Twelve of these are needed a year, to close the lower end of a soft robot leg and stand on a smooth, dry floor. The leg ends in two silicone bellows, open at the bottom, with centres 16.5 mm apart. Each has a skirt 11 x 14 mm outside with 1.2 mm corner facets, a 1 mm wall, and straight sides over the lowest 2 mm. The air inside runs between -0.2 and +0.55 bar, and the seal must hold while the leg bends and stretches every few seconds. Standing, the foot carries up to 3.7 N, and the leg resists folding best when it rests on a flat face.

At 0.55 bar, the air on a 9 x 12 mm opening pushes the foot off with 5.9 N per bellows. Each skirt is therefore bonded in a groove 2 mm deep. The glue on its outer side alone, about 47 mm round, then sees less than 0.1 MPa in shear. A spigot 1.2 mm high stands inside the skirt, so the wall is held from both sides, with a 0.1 mm glue gap and a lead-in.

The foot is cast in silicone, like the bellows material it is glued to, so the joint flexes without a hard edge. The rims round the grooves are 13.5 mm wide at the base and bevelled toward the top.

The sole is 30 x 20 mm and 2 mm thick under the skirts. Its edge is rounded by 0.8 mm, which leaves 28.4 x 18.4 mm flat, and the mould parts where that round ends: the tray forms the rims, the cover the sole.

The part in CadQuery (millimetres):

```python
"""Foot: a lid like those between the leg's layers, with a sole in place of the key sockets. z = 0 is 1.2 mm above the floor; the grooves' bottom is at z = 0.8."""

import cadquery as cq

LEG_W = 30
LEG_D = 20
COLUMN = 16.5
LID_T = 0.8
RIM_W = 13.5
RIM_H = 2
RIM_R = 2
RIM_TOP = (12.8, 16.6)  # a rim is bevelled all round
SOLE, SOLE_R = 1.2, 0.8  # the foot is this much thicker than a lid
SKIRT = (11, 14, 1.2)  # width, depth, corner facet
BELLOWS_WALL = 1
GLUE_GAP, SOFT_LEAD_IN = 0.1, 0.3  # each side of a skirt or a key
SPIGOT_H = 1.2  # a lid's spigot stands inside the skirt


def faceted(width, depth, facet):
    """A rectangle with its corners cut off."""
    x, y = width / 2, depth / 2
    return [(x, facet - y), (x, y - facet), (x - facet, y), (facet - x, y), (-x, y - facet), (-x, facet - y), (facet - x, -y), (x - facet, -y)]


def rounded(width, depth):
    return cq.Sketch().rect(width, depth).vertices().fillet(RIM_R)


groove = [size + 2 * GLUE_GAP for size in SKIRT[:2]] + [SKIRT[2]]
width, depth = [size - 2 * BELLOWS_WALL for size in SKIRT[:2]]
facet = SKIRT[2] - 0.6 * BELLOWS_WALL

cover = (
    cq.Workplane("XY", origin=(0, 0, -SOLE))
    .box(LEG_W, LEG_D, SOLE + LID_T, centered=(True, True, False))
    .edges("|Z")
    .fillet(RIM_R)
    .faces("<Z")
    .edges()
    .fillet(SOLE_R)
)

lid_top = cq.Plane(origin=(0, 0, LID_T))
rim = (
    cq.Workplane(lid_top)
    .placeSketch(rounded(RIM_W, LEG_D), rounded(*RIM_TOP).moved(cq.Location((0, 0, RIM_H))))
    .loft(ruled=True)
    .cut(cq.Workplane(lid_top).polyline(faceted(*groove)).close().extrude(RIM_H))
)
rim = rim.newObject(rim.faces(">Z").val().innerWires()).edges().chamfer(SOFT_LEAD_IN)

spigot = (
    cq.Workplane(lid_top)
    .polyline(faceted(width - 2 * GLUE_GAP, depth - 2 * GLUE_GAP, facet + SOFT_LEAD_IN))
    .close()
    .extrude(SPIGOT_H)
    .faces(">Z")
    .edges()
    .chamfer(SOFT_LEAD_IN)
)

for x in (-COLUMN / 2, COLUMN / 2):
    cover = cover.union(rim.translate((x, 0, 0))).union(spigot.translate((x, 0, 0)))

result = cover
```
